This small piece is the knee of a footbar prop: a flat link swings on it at the side of an arm.

- Arm: 9.525 mm thick, with a 10 mm hole, countersunk on the far face for an M6 screw, whose head reaches 3.7 mm deep.
- Link: 6.35 mm thick, with a 12 mm bore. A 1 mm washer, 12.2 mm in the bore, lies between link and arm.
- The link must turn freely when the screw is tight, and cannot come off.
- The link pulls or pushes across the joint with up to 957 N.
- Outside the arm there is 15 mm to the frame's wall.
- Sweat and wet wiping; no lubrication.
- Two per machine, 800 a year.

The link's force reverses and would tend to loosen an M6 screw that carried it, so the piece has a spigot that sits in the arm itself. It is 9.97 mm in diameter and 5.5 mm long, and stops 0.3 mm short of the screw's head. With the link's middle 4.3 mm off the arm, 957 N bends it to about 49 MPa. The screw only clamps.

The journal is 11.92 mm in diameter, 0.08 mm under the link's bore. It is 7.65 mm long, which is the link and washer plus 0.3 mm, so its shoulder meets the arm before the link is pinched. A 15 x 3 mm flange keeps the link on.

I turn it from 303 stainless bar, which machines well and bears sweat, tap it M6 right through and passivate it. Two 2 mm holes in the flange take a pin spanner.

A countersunk M6 screw may lack full thread for up to three pitches, 3 mm, under its head. If the thread began at the spigot's end, 0.3 mm behind the head, the screw could jam up to 2.7 mm before it clamps. So the spigot's end has a counterbore 6.4 mm in diameter and 3 mm deep, and the thread starts 3.3 mm behind the head. The counterbore leaves 13 mm of thread, and ends 2.5 mm short of the shoulder, where the 49 MPa was worked out.

The model, in CadQuery:

```python
"""Link nut. The knee's journal. Its spigot in the arm takes the shear, so that the screw only clamps."""

import cadquery as cq

SIDES = 1, -1
PLATE = 6.35
SHIM, END_PLAY = 1, 0.15
LINK_PIN = 12
PLAY = 0.08
LINK_NUT, LINK_NUT_L = (15, 3), PLATE + SHIM + 2 * END_PLAY
KNEE_HOLE, KNEE_SPIGOT, SPANNER_PINS = 10, 5.5, 10
THREAD_RELIEF = 6.4, 3  # counterbore for the screw's neck, which may lack full thread

sleeve = (
    cq.Workplane("XY")
    .circle(LINK_NUT[0] / 2)
    .extrude(LINK_NUT[1])
    .faces(">Z")
    .workplane()
    .circle((LINK_PIN - PLAY) / 2)
    .extrude(LINK_NUT_L)
    .faces(">Z")
    .workplane()
    .circle((KNEE_HOLE - 0.03) / 2)
    .extrude(KNEE_SPIGOT)
    .faces("<Z or >Z")
    .edges()
    .chamfer(0.3)
    .faces(">Z")
    .workplane()
    .cboreHole(6, *THREAD_RELIEF)  # M6
)
sleeve = (
    sleeve.copyWorkplane(cq.Workplane("XY"))
    .pushPoints([(s * SPANNER_PINS / 2, 0) for s in SIDES])
    .circle(1)
    .cutBlind(2)  # for a pin spanner
)

result = sleeve
```
